The motor of a vacuum pump turns a brittle ring magnet at 48,000 rpm. This part keeps the magnet from bursting.

- Magnet: samarium-cobalt, two poles across the diameter, 22 mm outside, 16.1 mm bore, 21 mm long. It must stay in compression at full speed.
- Rings on the shaft butt against both ends of the magnet, so nothing may stand out beyond its length.
- The motor's core surrounds it with a 25 mm bore. The shaft can move 0.12 mm sideways when it lands, and must not touch.
- The magnet's field has to reach the core.
- The rotor runs at an estimated 105 °C, in low-pressure nitrogen.
- 600 pumps a year, one in each.

Spinning pulls the magnet apart with about ρv² = 8,400 × 48² = 19 MPa, taken at its mean radius. Samarium-cobalt is weak in tension, so the sleeve has to squeeze it harder than that beforehand.

I bore the sleeve to 21.975 mm, 0.025 mm under the magnet. With a wall of 1 mm it presses with an estimated 9 MPa. That puts 9 × 11 / 2.95 = 34 MPa of compression into the magnet's wall.

Titanium grade 5 is not magnetic, so it does not short the poles, and it is strong: the shrink fit stresses it to at most 114,000 × 0.025 / 22 = 130 MPa. It is turned, and the bore is ground, since a few hundredths decide the grip.

Heated to 250 °C the bore grows by 0.04 mm and drops over the cold magnet. A cone at one end, 0.3 mm wider in radius and 1 mm long, guides it on. The 24 mm outside leaves 0.5 mm to the core, or 0.38 mm after a landing.

The model, in build123d:

```python
"""Magnet sleeve. Presses on the magnet with 9 MPa, which keeps it in compression at full speed."""

from build123d import *

SLEEVE_SHRINK = 0.025
SLEEVE_LEAD = (0.3, 1)
COLLAR_D = 24
PM_D = 22
PM_H = 21
UPWARD = (Align.CENTER, Align.CENTER, Align.MIN)


def ring(inside, outside, height):
    with BuildPart() as part:
        with BuildSketch():
            Circle(outside / 2)
            Circle(inside / 2, mode=Mode.SUBTRACT)
        extrude(amount=height)
    return part.part


stock = 0

size, (lead, length) = PM_D - SLEEVE_SHRINK, SLEEVE_LEAD
with BuildPart() as part:
    add(ring(size - 2 * stock, COLLAR_D, PM_H))
    Cone(size / 2 + lead, size / 2 - lead, 2 * length, align=UPWARD, mode=Mode.SUBTRACT)

result = part.part
```
